In a toy quadcopter the battery pack slides forward into a bay and must meet two fixed contacts. Design the contact; both are alike, so 200,000 a year.

Datum is the pilot hole, for a 1.4 mm screw, in the top of a 3 mm post above the bay. A rib 2.5 mm behind it is level with the post. The pack's pole is a flat, silver-plated strip, 4.6 mm wide, that faces forward. With the pack home it stands 1.9 mm ahead of the datum, from 7.2 to 15.2 mm below it, in a notch 5 mm wide. To get there you pass down through a slot in the bay's roof, 4.3 mm wide, from 1.7 to 4.0 mm ahead. The bay's front wall is 4.6 mm ahead.

It carries 6.2 A in a hover and 13.3 A at full throttle, and must keep contact through vibration. Press with 2 to 3 N: more would make the pack hard to push home. An AWG 20 lead is soldered on behind the rib.

At 13.3 A the strip must conduct well, and it must also be the spring. Phosphor bronze of 4 x 0.4 mm does both, stamped and silver plated to match the pole.

The flat tail lies on post and rib, so the leaf's moment is taken by the rib and not by the screw alone. Behind the rib is a 1.3 mm eye for the lead's conductor.

Ahead of the screw the strip turns down by 95 degrees and hangs through the roof's slot, leaning back toward the pack. A 30 degree bend near its end makes a smooth contact line 13.6 mm below the post. The 1.4 mm tip beyond it turns away, so the arriving pole slides on and does not catch an edge.

It is bent 5.5 degrees further than it sits, which gives about 2.5 N. The stress is highest beside the screw's hole, where 2.4 mm of width is left: 2.5 × 13.6 / 0.064 = 530 MPa. That calls for spring-hard bronze and is to be tested. A shorter leaf would be stiffer, and its force would vary more with the pack's position.

The part in build123d (millimetres):

```python
"""Bay contact."""

from functools import cache
from math import cos, radians, sin
from build123d import *

tray_nose = 20
recess_deep = 1.5
contact_w = 4
contact_t = 0.4
contact_bend_r = 1.2
contact_screw_y = 16.6
contact_tail, contact_leg, contact_tip, contact_bends = 5.8, 12.2, 1.4, (-95, 30)
contact_eye = 4.3
contact_eye_d = 1.3
clear_d = 1.6
contact_over = radians(-contact_bends[0] - 90)
contact_foot = (tray_nose - recess_deep - contact_screw_y + contact_leg * sin(contact_over)
                + contact_bend_r + contact_t - (2 * contact_bend_r + contact_t) * cos(contact_over))


def discs(places, d, plane):
    with BuildSketch(plane) as sketch:
        with Locations(*places):
            Circle(d / 2)
    return sketch.sketch


def bent_strip(start, legs, bends, t, radius):
    """The edge of a strip in the XZ plane: it starts at x = start with its underside on z = 0; positive bends fold up."""
    at, heading = Vector(start, t / 2), 0
    left = lambda a: Vector(-sin(radians(a)), cos(radians(a)))
    with BuildSketch(Plane.XZ) as sketch:
        with BuildLine():
            Line(at - left(0) * t / 2, at + left(0) * t / 2)
            for leg, bend in zip(legs, (*bends, 0)):
                end = at + left(heading - 90) * leg
                for side in (-t / 2, t / 2):
                    Line(at + left(heading) * side, end + left(heading) * side)
                at = end
                if bend:
                    r = (radius + t / 2) * (1 if bend > 0 else -1)
                    centre = at + left(heading) * r
                    for side in (-t / 2, t / 2):
                        ThreePointArc(*(centre + left(heading + bend * f) * (side - r) for f in (0, 0.5, 1)))
                    heading += bend
                    at = centre - left(heading) * r
            Line(at - left(heading) * t / 2, at + left(heading) * t / 2)
        make_face()
    return sketch.sketch


@cache
def make_bay_contact():
    """Origin under its screw; the leaf hangs down at +x, and the tail has an eye for the lead."""
    with BuildPart() as part:
        extrude(bent_strip(-contact_tail, (contact_tail + contact_foot, contact_leg, contact_tip), contact_bends, contact_t, contact_bend_r), contact_w / 2, both=True)
        extrude(discs([(0, 0)], clear_d, Plane.XY), contact_t, mode=Mode.SUBTRACT)
        extrude(discs([(-contact_eye, 0)], contact_eye_d, Plane.XY), contact_t, mode=Mode.SUBTRACT)
    return part.part


result = make_bay_contact()
```
